- A linear axis has a slot closed by a flexible strip. This part travels in the slot and lifts the strip over the metal driver behind it; one at each end of the driver.
- Datum: driver's end face x = 0, bed z = 0.
- Strip: polyurethane, 1.6 thick, underside at z 42.4 at rest and 50.1 at x = 0. It must be down again by x = 21.
- Slot 8 wide, which this part should fill as far as it safely can, against dust.
- Driver: web 7 wide, with 3 mm holes, 5.5 deep, at z 41 and 45.5, and a 1.5 mm cross hole 2.5 mm behind the face at z 41.
- Another strip guide begins at x = 18.
- Speed 0.4 m/s, two shifts; load a few newtons.
- Moulds without slides only. 3,000 a year.

The strip rubs over this part on every stroke, so it is moulded in acetal. Its top follows two equal arcs of 16.2 mm radius, the largest that lift 7.7 mm within a 21 mm run. They strain the 1.6 mm strip by about 5 %.

The ramp stops at 16 mm, clear of the next guide, and the strip completes the curve by itself. At 7 mm wide it leaves 0.5 mm a side in the slot.

A 2 mm web with a 1.5 mm rim keeps the walls even for moulding. Two pegs of 3.1 mm press into the 3 mm holes and stop it turning. The lower one has a 1.7 mm eye for the cross pin, so it cannot work loose.

The mould opens sideways and parts through web and pegs. The eye lies along that same line, so no slide is needed.

The part in CadQuery (millimetres):

```python
"""Strip ramp."""

from math import sqrt
import cadquery as cq

MOUTH = 0.3  # chamfer on the pegs' tips
PROFILE_H = 44
WEB_W = 7
FLANGE_TOP = 49.8
STRIP_T = 1.6
STRIP_Z = PROFILE_H - STRIP_T
RAMP_TOP = FLANGE_TOP + 0.3  # keeps the strip off the driver's edges
LIFT, LIFT_RUN = RAMP_TOP - STRIP_Z, 21
LIFT_R = (LIFT_RUN**2 + LIFT**2) / (4 * LIFT)
RAMP_L, RAMP_W, RAMP_Z0, RAMP_RIM, RAMP_WEB, RAMP_R = 16, WEB_W, 39, 1.5, 2, 1
PEG_D = 3
PEG_L = 5
PEG_Z = (41, 45.5)
PEG_TIGHT = 0.1
CROSS_PIN_SET = 2.5
CROSS_PIN_EYE = 1.7
MOULD_R = 0.5


def crest(x, inset=0):
    """The point at x on the ramp's upper, convex arc, or inset below it."""
    return (x, RAMP_TOP - LIFT_R + sqrt((LIFT_R - inset) ** 2 - x**2))


def dip(x, inset=0):
    """The point at x on the ramp's lower, concave arc, or inset below it."""
    return (x, STRIP_Z + LIFT_R - sqrt((LIFT_R + inset) ** 2 - (LIFT_RUN - x) ** 2))


# Seen from the side; x = 0 is the face on the driver, z as in the axis.
turn = LIFT_RUN / 2
ramp = (
    cq.Workplane("XZ")
    .moveTo(0, RAMP_TOP)
    .threePointArc(crest(turn / 2), crest(turn))
    .threePointArc(dip((turn + RAMP_L) / 2), dip(RAMP_L))
    .lineTo(RAMP_L, RAMP_Z0)
    .lineTo(0, RAMP_Z0)
    .close()
    .extrude(RAMP_W / 2, both=True)
    .edges("|Y and >X")
    .fillet(RAMP_R)
)

# The pocket's sharp core, grown by its corner radius; its lower arc runs out on the floor.
inset = RAMP_RIM + 2 * MOULD_R
floor = RAMP_Z0 + inset
core_turn = turn * (1 - inset / LIFT_R)
core_end = LIFT_RUN - sqrt((LIFT_R + inset) ** 2 - (STRIP_Z + LIFT_R - floor) ** 2)
pocket = (
    cq.Workplane("XZ")
    .workplane(offset=RAMP_WEB / 2)
    .moveTo(*crest(inset, inset))
    .threePointArc(crest((inset + core_turn) / 2, inset), crest(core_turn, inset))
    .threePointArc(dip((core_turn + core_end) / 2, inset), (core_end, floor))
    .lineTo(inset, floor)
    .close()
    .offset2D(2 * MOULD_R)
    .extrude(RAMP_W / 2)
)
web_y = RAMP_WEB / 2 + MOULD_R
ramp = (
    ramp.cut(pocket)
    .cut(pocket.mirror("XZ"))
    .edges(
        cq.selectors.BoxSelector(
            (-1, -web_y, RAMP_Z0 - 1), (RAMP_L + 1, web_y, RAMP_TOP + 1), boundingbox=True
        )
    )
    .fillet(MOULD_R)
)

peg = PEG_D + PEG_TIGHT
pegs = (
    cq.Workplane("YZ")
    .pushPoints([(0, z) for z in PEG_Z])
    .circle(peg / 2)
    .extrude(-PEG_L)
    .faces("<X")
    .edges()
    .chamfer(MOUTH)
)
eye = (
    cq.Workplane("XZ", origin=(-CROSS_PIN_SET, 0, PEG_Z[0]))
    .circle(CROSS_PIN_EYE / 2)
    .extrude(RAMP_W / 2, both=True)
)

result = ramp.union(pegs).cut(eye)
```
